- Turning top of a drone's outrunner motor: links magnets, shaft and two folding blades.
- Heights in mm from the motor's mounting face.
- Shaft: 25.05 diameter, its head resting at 56. The upper bearing's inner ring, 32 across, ends at 44.
- Magnet ring: bore 105.91, outside 110, top at 53. The magnets inside it reach up to 46 and in to radius 50.5.
- Still windings reach 50.5, between radii 43 and 49.5.
- Blades: M8 bolts at radius 32, opposite each other; their bushes stand at 64.
- Fan: a flat ring at 59, on two M3 screws at radius 30, square to the blades. The blade bolts' bosses pass through 19.4 holes in it, and its vanes hang down outside the bell, from radius 55.5.
- A key must reach four screws below, at radius 32, halfway between blades and fan screws.
- Peak torque 19 N·m. Each blade pulls outward with 5.6 kN, half of it taken by a clamp above.
- Cooling air must pass. Wet, 2,500 rpm.
- 160,000 needed yearly.

Magnets, shaft and blades all have to run true to one axis. The bell is die-cast in A380 for its windows and bosses. The hub bore and the magnet seat are then turned in one holding.

A 4 mm plate starts at 52 mm, 1.5 mm clear of the windings. The 32 mm hub reaches down to the bearing's inner ring. The magnet ring is shrunk onto a 106 mm spigot with 0.09 mm interference.

Each blade bolt has a 19 mm boss rising 8 mm above the plate and a smaller one below, so the M8 thread has 15 mm of metal. Half a blade's pull, 2.8 kN, acts 8 mm above the boss's foot and bends it by about 34 MPa.

Four large windows lie between the bosses. They let air through to the fan and lie over the four screws, so with blades and fan off, the motor can be unscrewed without taking the bell off. The finished rotor is balanced with putty under the rim.

CAD program (build123d, mm):

```python
"""Motor bell. With its magnet ring and shaft it is balanced to G 6.3, by putty under the rim."""

from collections import namedtuple
from math import radians, tan
from build123d import *

EZ = Vector(0, 0, 1)
ADD = Mode.ADD
CUT = Mode.SUBTRACT
SIDES = (1, -1)
PITCH = {3: 0.5, 4: 0.7, 5: 0.8, 6: 1, 8: 1.25}  # ISO 261 coarse
STATOR_H = 33
STATOR_Z = 13
BELL_D, BELL_SPIGOT, BELL_RIM, BELL_TOP, BELL_BOSS = 110, 106, 53, 56, 64
BELL_SPIGOT_Z = STATOR_Z + STATOR_H + 0.3
FAN_Z = 59
FAN_SCREW_R = 30
SHAFT_D = 25
BEARING_W = 12
BEARING_Z = (4, 32)
BLADE_PIVOT = 32


def lean(angle):
    return tan(radians(angle))


def spot(place, *point):
    """Where a point of a placed piece lies."""
    return (place * Pos(Vector(*point))).position


def way(place, direction):
    return spot(place, direction) - place.position


def facing(point, direction, x_dir=None):
    """The place at a point whose z axis looks along a direction."""
    return Plane(origin=Vector(point), x_dir=x_dir, z_dir=Vector(direction)).location


def level(z):
    return Pos(0, 0, z)


def outline(points, r=0):
    """A polygon; a third number rounds that corner, and r the others."""
    with BuildSketch() as sketch:
        Polygon(*[tuple(p[:2]) for p in points], align=None)
        for p in points:
            if radius := p[2] if len(p) > 2 else r:
                fillet(sketch.vertices().sort_by_distance((p[0], p[1], 0))[0], radius)
    return sketch.sketch


def pad(sketch, place, height, taper=0, mode=ADD, foot_r=0, end_r=0):
    """Extrudes a sketch from a place, narrowing by the taper, and rounds the edges of its foot or its end."""
    with BuildPart() as feature:
        extrude(sketch, height, dir=EZ)
        if taper:
            draft(feature.faces().filter_by(Plane.XY, reverse=True), Plane.XY, taper)
        for k, r in ((0, foot_r), (-1, end_r)):
            if r:
                fillet(feature.faces().sort_by(Axis.Z)[k].edges(), r)
    add(place * feature.part, mode=mode)


def turned(profile, place=Location(), mode=ADD):
    """Revolves a profile of (radius, z)."""
    with BuildPart() as feature:
        revolve(Plane.XZ * outline(profile), Axis.Z)
    add(place * feature.part, mode=mode)


def peg(at, direction, d, height, draft=0, mode=ADD):
    """A round boss or hole of diameter d at its foot, narrowing by the draft."""
    turned([(0, 0), (d / 2, 0), (d / 2 - height * lean(draft), height), (0, height)], facing(at, direction), mode)


def ring(bore, d, z0, z1, place=Location(), mode=ADD):
    turned([(bore / 2, z0), (d / 2, z0), (d / 2, z1), (bore / 2, z1)], place, mode)


Drilled = namedtuple("Drilled", "at along d depth tap tap_depth ream sink", defaults=(0, 0, 0, 0))


def plain(place, d, depth, sink=0):
    """A hole that goes into the face at a place, against its z axis."""
    return Drilled(place.position, way(place, -EZ), d, depth, sink=sink)


def tapped(place, size, depth):
    return plain(place, round(size - PITCH[size], 2), depth + 3 * PITCH[size])._replace(tap=size, tap_depth=depth)


def drill(holes):
    for h in holes:
        r = (h.ream or h.d) / 2
        mouth = [(h.tap / 2, -1), (h.tap / 2, h.tap_depth), (r, h.tap_depth)] if h.tap else [(r, -1)]
        if h.sink:
            mouth = [(h.sink / 2, -1), (h.sink / 2, 0), (r, h.sink / 2 - r)]
        turned([(0, -1), *mouth, (r, h.depth), (0, h.depth + 0.6 * r)], facing(h.at, h.along), CUT)


BASE_TOP = BEARING_Z[1] + BEARING_W


def bell_casting():
    with BuildPart() as bell:
        turned([(11.9, BASE_TOP - 0.4), (15.95, BASE_TOP - 0.4), (16.3, 52, 1), (50.2, 52), (50.4, BELL_SPIGOT_Z), (53.3, BELL_SPIGOT_Z), (53.5, BELL_RIM - 0.4),
                (BELL_D / 2, BELL_RIM - 0.4), (BELL_D / 2 - 0.3, BELL_TOP), (11.6, BELL_TOP)])
        for k in range(4):  # windows for air, and for the key to the base screws
            pad(outline([(21, -3, 2.5), (44, -17, 4), (49, 0, 20), (44, 17, 4), (21, 3, 2.5)]), Rot(0, 0, 45 + 90 * k) * level(51), 6, 3, CUT)
        for s in SIDES:
            peg((s * BLADE_PIVOT, 0, BELL_TOP), EZ, 19, BELL_BOSS - BELL_TOP, 3)
            peg((s * BLADE_PIVOT, 0, 52), -EZ, 14, 3, 3)
            peg((s * BLADE_PIVOT, 0, 49), EZ, 6.2, BELL_BOSS - 49, 2, CUT)
            peg((0, s * FAN_SCREW_R, BELL_TOP), EZ, 7, FAN_Z - BELL_TOP, 3)
    return bell.part


BELL_HOLES = [*[tapped(Pos(s * BLADE_PIVOT, 0, BELL_BOSS), 8, 18) for s in SIDES], *[tapped(Pos(0, s * FAN_SCREW_R, FAN_Z), 3, 8.5) for s in SIDES]]

with BuildPart() as bell:
    add(bell_casting())
    ring(0, SHAFT_D, 40, 60, mode=CUT)
    ring(0, 40, 40, BASE_TOP, mode=CUT)
    ring(BELL_SPIGOT, 120, 40, BELL_RIM, mode=CUT)
    drill(BELL_HOLES)

result = bell.part
```
